This is the only piece of a robot vacuum's mop that should touch the floor, dry or slightly damp. It is sewn under the middle of a limp cloth, 104 mm wide across the travel, whose underside hangs 1 mm above the floor; the cloth is taped up from 21 mm ahead of its centre and from 21 mm behind it, and a cushion 80 mm wide presses between them with 0.8 N. The robot drives both ways over it, and 200,000 machines a year take one each.

With 0.8 N to work with, the strip has to wipe by contact rather than pressure. Felt takes up dust, can be washed and sewn, and is simply die-cut from sheet.

It is 1 mm thick, exactly the gap under the cloth, so it reaches the floor while the cloth around it stays clear. Its 104 mm matches the cloth's width. The cushion presses the middle 80 mm, and the ends only rest on the floor.

Along the travel it measures 24 mm. That leaves 9 mm of single cloth before each tape, which stays limp enough to let the strip follow the floor. The mean pressure is 0.8 N/(104 x 24 mm) = 320 Pa. The corners are rounded to 3 mm.

The part in build123d (millimetres):

```python
"""Mop strip."""

from build123d import *

UNDERSIDE = 5  # floor clearance
PAD_W = 104
PAD_T = 2
TAPE_T = 1
PAD_Z, STRIP_L = UNDERSIDE - 2 * TAPE_T - PAD_T, 24  # the edges ride clear of the floor; a strip sewn under the limp middle wipes it


def block(x0, x1, y0, y1, corner=0):
    with BuildSketch() as outline:
        with Locations(((x0 + x1) / 2, (y0 + y1) / 2)):
            Rectangle(x1 - x0, y1 - y0)
        if corner:
            fillet(outline.vertices(), corner)
    return outline.sketch


def pad(outline, z0, z1, mode=Mode.ADD):
    """Extrudes an outline between two heights."""
    extrude(Pos(0, 0, z0) * outline, z1 - z0, dir=(0, 0, 1), mode=mode)


with BuildPart() as felt:
    pad(block(-PAD_W / 2, PAD_W / 2, -STRIP_L / 2, STRIP_L / 2, 3), 0, PAD_Z)

result = felt.part
```
